At the mouth of a vacuum tube port, this piece steers a sliding plastic sleeve, keeps it from coming out, and takes a 50 N outward pull on the tube: partly from a toothed ring that bears on its inner end, 9.6 to 10.4 mm across, and partly from the sleeve's barbs, since the sleeve's nose backs the teeth. With that end as datum, the brass body round it has a 10.5 mm H7 bore, a counterbore of 11.5 mm whose floor is at 4.9 mm, and its own end at 5.6 mm; its wall is only 1.1 mm thick under an outside thread, so it mustn't be swelled much. The sleeve's stem is 7.9 mm across; its two barbs, 8.7 mm across and 0.8 mm long, catch at 5.2 mm and travel 1.5 mm inward, until its 12 mm flange must stop at 7.4 mm. Damp air; 50,000 a year.

The barbs need 0.8 + 1.5 = 2.3 mm of room, so I turn a recess 3.5 mm long and 8.9 mm across inside. An 8.1 mm bore remains at each end. The two together steer the 7.9 mm stem to under 2 degrees of rock, and the outer one overlaps each barb by 0.3 mm.

Only a band 2.1 mm long is pressed, at 10.535 mm across. It lies over the recess, where the wall is 0.8 mm and gives a little, which spares the thin body outside. On both sides of it the ring is 10.4 mm and slips in, so it starts straight. A collar 11.2 mm across lands on the counterbore's floor and sets the depth.

The neck, 9.6 mm across, ends at 7.4 mm and stops the flange. It is turned from free-cutting brass, inside and seat in one chucking so that they run true, and nickel plated because its rim stands out in the damp air.

The part in OpenSCAD (millimetres):

```openscad
// Guide ring.

$fn = 192;

eps = 0.01;

BREAK = 0.2;  // broken edges
LEAD_IN = 0.3;
PRESS = 0.035;
PRESS_LEAD_D = 0.2;  // how much narrower the pilot's tip is
PRESS_LEAD_L = 0.4;  // length of the pressed band's lead-in
SEAT_D = 10.5;  // H7, for the guide ring; it also centres the gripping ring
GUIDE_BODY_L = 4.9;
GUIDE_L = 7.4;
GUIDE_PILOT_D = SEAT_D - 0.1;  // slips into the seat
GUIDE_PILOT_L = 1.4;
GUIDE_RELIEF_L = 1;  // under the collar, so that only the thin wall round the recess is pressed
GUIDE_COLLAR_D = 11.2;
GUIDE_COLLAR_H = 0.6;
GUIDE_NECK_D = 9.6;
GUIDE_GROOVE_D = 9.2;
GUIDE_GROOVE_W = 0.4;
GUIDE_RIM = 0.5;
GUIDE_BORE = 8.1;  // steers the sleeve at both ends
GUIDE_LIP_L = 2.2;  // the lip catches its barbs
GUIDE_RECESS_D = 8.9;  // the barbs travel in it
GUIDE_RECESS_L = 3.5;

body_d = SEAT_D + PRESS;
groove_z = GUIDE_L - GUIDE_RIM;
collar_end = GUIDE_BODY_L + GUIDE_COLLAR_H;
lip_z = GUIDE_L - GUIDE_LIP_L;
relief_z = GUIDE_BODY_L - GUIDE_RELIEF_L;

// Corners (diameter, height) along a fillet whose centre is at diameter d and height z.
function arc(d, z, radius, from, to, steps = 12) = [
    for (i = [0:steps])
        let (a = from + (to - from) * i / steps)
        [d + 2 * radius * cos(a), z + radius * sin(a)]
];

// A half section from corners (diameter, height).
module section(corners) {
    polygon([for (c = corners) [c[0] / 2, c[1]]]);
}

rotate_extrude()
difference() {
    // Pilot, pressed band, collar, neck and rim
    section(concat(
        [
            [0, 0], [GUIDE_PILOT_D - PRESS_LEAD_D, 0],
            [GUIDE_PILOT_D, LEAD_IN], [GUIDE_PILOT_D, GUIDE_PILOT_L],
            [body_d, GUIDE_PILOT_L + PRESS_LEAD_L], [body_d, relief_z],
            [GUIDE_PILOT_D, relief_z], [GUIDE_PILOT_D, GUIDE_BODY_L],
            [GUIDE_COLLAR_D, GUIDE_BODY_L], [GUIDE_COLLAR_D, collar_end]
        ],
        arc(GUIDE_NECK_D + 2 * BREAK, collar_end + BREAK, BREAK, 270, 180),
        arc(GUIDE_NECK_D - 2 * BREAK, GUIDE_L - BREAK, BREAK, 0, 90),
        [[0, GUIDE_L]]
    ));
    translate([GUIDE_GROOVE_D / 2, groove_z - GUIDE_GROOVE_W])
        square([(body_d - GUIDE_GROOVE_D) / 2, GUIDE_GROOVE_W]);
    // Bore, recess and lip
    section([
        [-eps, -eps], [GUIDE_BORE + BREAK, -eps],
        [GUIDE_BORE + BREAK, 0], [GUIDE_BORE, BREAK],
        [GUIDE_BORE, lip_z - GUIDE_RECESS_L], [GUIDE_RECESS_D, lip_z - GUIDE_RECESS_L],
        [GUIDE_RECESS_D, lip_z], [GUIDE_BORE, lip_z],
        [GUIDE_BORE, GUIDE_L - LEAD_IN], [GUIDE_BORE + 2 * LEAD_IN, GUIDE_L],
        [GUIDE_BORE + 2 * LEAD_IN, GUIDE_L + eps], [-eps, GUIDE_L + eps]
    ]);
}
```
